A robot's base axis has to turn a little more than a full circle and still meet a hard stop. The stop therefore needs a loose link between turret and base: this dog. The post on the base pushes it over, and at the end of travel it is caught between post and turret.

- It pivots under the turret on a shoulder of Ø20 × 25, 450 from the base axis. A wave washer on the same shoulder, DIN 137 for M20, holds it where it was left.
- The post is Ø36 and stands 365 from the base axis.
- Two lugs on the turret limit the swing to 45° each way. Their faces lie 16 from the pivot's axis, and run from 50 to 120 away from it.

When caught, it bears 53 kN. On the way back, the post must be able to sweep it across. Yearly need: 400.

Parallel sides, 32 apart, lay the dog flat against either lug. The post then touches it 89 mm from the pivot, where the lug stands directly behind. So the 53 kN squeezes the dog rather than bending it, and the pivot screw is spared. Plain C45 flat bar, milled to outline, is enough; the post's line contact may leave a mark.

The length matters for the way back. The dog reaches 166 from its pivot, so at 45° its tip lies 353 from the base axis, inside the post's 365 circle. The post meets it on the outside and swings it across. At 120 long it would be pushed against its lug and jam. The ends are rounded to 15 so that the post slides off.

At 22.4 thick it leaves 2.6 on the shoulder. The DIN 137 washer is 1.6 thick, so it keeps 1.0 of room to spring. A dog of 24.4 would leave only 0.6, 1.0 too little: the screw would clamp the dog fast before its shoulder seats, and the post could not swing it. The pivot hole is reamed to Ø20.

The part in CadQuery (millimetres):

```python
"""Stop dog. The origin lies on the pivot's axis, in the face against the turret; z points down, and at mid-swing -x points to the base axis."""

import cadquery as cq

DOG_LONG = 166
DOG_HALF = 16
DOG_THICK = 22.4  # leaves 2.6 of the shoulder to the wave washer, which is 1.6 thick
DOG_PIVOT = (20, 25)  # shoulder of an ISO 7379 screw

dog = (
    cq.Workplane("XY")
    .moveTo((DOG_HALF - DOG_LONG) / 2, 0)
    .rect(DOG_LONG + DOG_HALF, 2 * DOG_HALF)
    .extrude(DOG_THICK)
    .edges("|Z")
    .fillet(DOG_HALF - 1)
    .faces(">Z")
    .workplane(origin=(0, 0, 0))
    .hole(DOG_PIVOT[0])
)

result = dog
```
